Inside a robot's arm a trolley runs on rails. If its control fails, this part must stop it at the inner end of its travel.

- The arm's two steel side walls are 262 mm apart inside, and the part is welded between them.
- Heights are from the arm's underside. The floor plate's top lies at 15 mm, and is fitted later from below.
- Two rubber buffers on the trolley, 34 mm across, strike the part 98 mm either side of the arm's middle, at height 62.
- Each pushes with up to 4 kN.
- A drive belt passes overhead, with its underside at 89 mm.
- A motor bracket stands 24 mm behind the face that is struck.
- The arm is covered, with some dust inside.
- Forty are needed each year.

Two buffers strike near the side walls, so the shortest load path is a bulkhead straight across. It is a plain rectangle of S235, 262 x 63 x 12 mm, laser-cut and welded at both ends.

It stands from height 17 to 80. The buffers reach from 45 to 79, so their full faces land on steel, and the belt still clears the top edge by 9 mm. The lower edge ends 2 mm above the floor's top face, so the floor needs no notch. Without that gap, a plate welded slightly low would keep the floor from coming up to its place.

Each buffer acts 33 mm from a wall. Taking that as a cantilever, 4 kN gives 132,000 N·mm on a modulus of 1,512 mm³, or 87 N/mm². With a thickness of 12 mm there is as much space again before the motor bracket. No hole is needed, because the buffers travel with the trolley.

CAD program (OpenSCAD, mm):

```openscad
// Rear stop. A bulkhead between the webs, under the belt.
//
// Drawn lying flat: width along x, height from the arm's underside along y, the struck face on z = 0.

$fn = 96;

ARM_W = 280;
HOOD_T = 1.5;
HOOD_GAP = 1.5;
WEB_T = 6;
FLOOR_Z = 3;
FLOOR_T = 12;
FLOOR_TOP = FLOOR_Z + FLOOR_T;
FRAME_Y = ARM_W / 2 - HOOD_T - HOOD_GAP;
INNER_Y = FRAME_Y - WEB_T;
REAR_STOP_GAP = 2;  // over the floor, which comes up from below after welding
REAR_STOP_H = 63;
REAR_STOP_T = 12;

translate([-INNER_Y, FLOOR_TOP + REAR_STOP_GAP, 0])
    cube([2 * INNER_Y, REAR_STOP_H, REAR_STOP_T]);
```
